A 10 mm linch pin locks a trailer's bracket to the head of a crawler's tower. It drops through an 11 mm hole in the 5 mm head plate, where it would lean over. This part gives it a second hold further down.

- Tower sleeve: a steel tube, 50 mm outside diameter, upright. The head plate is already welded on its top.
- The pin's axis is parallel to the sleeve's, 49.5 mm away.
- The part's top face lies 9 mm below the head plate's underside.
- The pin must go in and out by hand, also when dirty.
- Worst load on the pin: 3.1 kN, horizontal and in line with the sleeve, normally shared with the head plate.
- Outdoors. 1,000 a year.

With 1 mm of play, a pin in the head plate alone could lean by 10 degrees. A second 11 mm hole, whose lower face is 19 mm below the plate's top, cuts that to 3 degrees and still lets a dirty pin through.

The part is flat, so it is laser cut from 5 mm S355, welded to the sleeve and zinc plated with the whole head. A 50 mm circle cut into its edge fits the sleeve over about 120 degrees. That gives some 53 mm of weld and sets the part's distance from the sleeve's axis. It can still swing round the sleeve, and 1.2 degrees of that would use up the pin's 1 mm of play. So a 10.8 mm pin through both holes lines them up, and a 9 mm spacer under the head plate sets the height, while the part is welded.

From a base 52 mm wide an ear of 26 mm reaches out round the pin. It leaves 7.5 mm beside the hole, so even the full load gives only 3,100 / (2 × 7.5 × 5) = 41 MPa. Fillets of 3 mm ease the corners where the ear meets the base.

The model, in FreeCAD:

```python
"""Pin lug."""

import FreeCAD as App
import Part
from FreeCAD import Vector

SLEEVE_D = 50
HEAD_T = 5
HEAD_BACK = 38
EAR_W, PIN_Y, PIN_HOLE = 26, 49.5, 11
LUG_W = 52
LUG_FRONT = 12


def ear():
    r = EAR_W / 2
    a = Vector(-r, PIN_Y, 0)
    b = Vector(-r, PIN_Y - EAR_W, 0)
    c = Vector(r, PIN_Y - EAR_W, 0)
    d = Vector(r, PIN_Y, 0)
    sides = Part.makePolygon([a, b, c, d])
    tip = Part.Arc(d, Vector(0, PIN_Y + r, 0), a).toShape()
    shape = Part.Face(Part.Wire(sides.Edges + [tip]))
    return shape.extrude(Vector(0, 0, HEAD_T))


lug = Part.makeBox(LUG_W, HEAD_BACK - LUG_FRONT, HEAD_T, Vector(-LUG_W / 2, LUG_FRONT, 0))
corners = [e for e in lug.Edges if abs(e.CenterOfMass.z - HEAD_T / 2) < 0.01 and e.BoundBox.ZLength > HEAD_T - 0.01]
lug = lug.makeFillet(1.5, corners)

lug = lug.fuse(ear()).removeSplitter()
roots = [
    e for e in lug.Edges
    if e.BoundBox.ZLength > HEAD_T - 0.01
    and abs(e.CenterOfMass.y - HEAD_BACK) < 0.01
    and abs(e.CenterOfMass.x) < EAR_W / 2 + 1
]
lug = lug.makeFillet(3, roots)

lug = lug.cut(Part.makeCylinder(SLEEVE_D / 2, HEAD_T + 2, Vector(0, 0, -1)))
lug = lug.cut(Part.makeCylinder(PIN_HOLE / 2, HEAD_T + 2, Vector(0, PIN_Y, -1)))

result = lug
Part.show(result)
```
